The actuators that lift our beach robot's pickup pull its front frame posts forward. Design the brace that ties a post back to the chassis rail.

Datum: the post's centreline and the rail's mid-height.
- The steel post is 60 mm deep fore and aft and ends 328 mm up. Its foot is 58 mm up.
- The rail is 100 mm high, with its inner wall flush with the post's. It offers two M8 threads at mid-height, 475 and 515 mm behind the post.
- The actuator's pin is 85 mm ahead of the post and 348 mm up. It pulls with 3 kN, as much as 37° forward of vertical, and can push as hard.
- Inboard, a swinging plate passes 25 mm from these faces; its bolt ends stand 8 mm out.

The post's frame must unbolt from the rail. Two per robot, 120 a year, in salt air.

There are only about 17 mm between the frame and the passing bolt ends, so the brace is a flat plate: 8 mm S235, laser cut. It is welded high on the post and screwed to the rail through two 9 mm holes, so the upper frame still lifts off.

About the post's foot, the actuator gives 1.8 kN × 290 mm + 2.4 kN × 85 mm = 0.73 kN m. If the strut takes all of it on a lever of about 206 mm, it carries 3.5 kN.

In tension that is little: the band is 37 mm wide, so 3.5 kN / 296 mm² = 12 MPa. The push decides the thickness. Over a free length of 530 mm, 8 mm plate buckles at about 12 kN. At 4 mm it would buckle at 1.5 kN and fail. Large radii lead the band into the foot around the screws.

The part in CadQuery (millimetres):

```python
"""Strut."""

import cadquery as cq

CLEAR = {3: 3.4, 4: 4.5, 5: 5.5, 6: 6.6, 8: 9, 10: 11, 12: 13.5}  # ISO 273
SILL = 354
DECK = 8
LUG = 8
RAIL = (40, 100)
RAIL_Y = (400, 1779.5)
TUBE = (40, 60)
RAIL_TOP = SILL - DECK
POST_Y = (RAIL_Y[0] + TUBE[1] / 2, RAIL_Y[1] - TUBE[1] / 2)
STRUT_TOP, STRUT_SCREW_Y, RAIL_Z = 590, (905, 945), RAIL_TOP - RAIL[1] / 2


def outline(points, thickness):
    """A polygon plate centred on XY; the third number rounds that corner."""
    plate = (
        cq.Workplane("XY")
        .workplane(offset=-thickness / 2)
        .polyline([p[:2] for p in points])
        .close()
        .extrude(thickness)
    )
    for x, y, r in points:
        plate = plate.edges("|Z").edges(cq.selectors.NearestToPointSelector((x, y, 0))).fillet(r)
    return plate


def make_strut():
    """Ties a front post back to the rail against the actuators' pull.
    x runs rearward from the robot's nose and y up from the ground; the brief's datum is at (430, 296)."""
    front, back = STRUT_SCREW_Y[0] - 22, STRUT_SCREW_Y[1] + 18
    points = [
        (POST_Y[0] - 22, STRUT_TOP + 25, 5),
        (POST_Y[0] + 12, STRUT_TOP + 25, 20),
        (front + 24, RAIL_Z + 18, 20),
        (back, RAIL_Z + 18, 8),
        (back, RAIL_Z - 18, 8),
        (front + 10, RAIL_Z - 18, 20),
        (POST_Y[0] - 22, STRUT_TOP + 3, 5),
    ]
    return (
        outline(points, LUG)
        .faces(">Z")
        .workplane(origin=(0, 0, 0))
        .pushPoints([(y, RAIL_Z) for y in STRUT_SCREW_Y])
        .hole(CLEAR[8])
    )


result = make_strut()
```
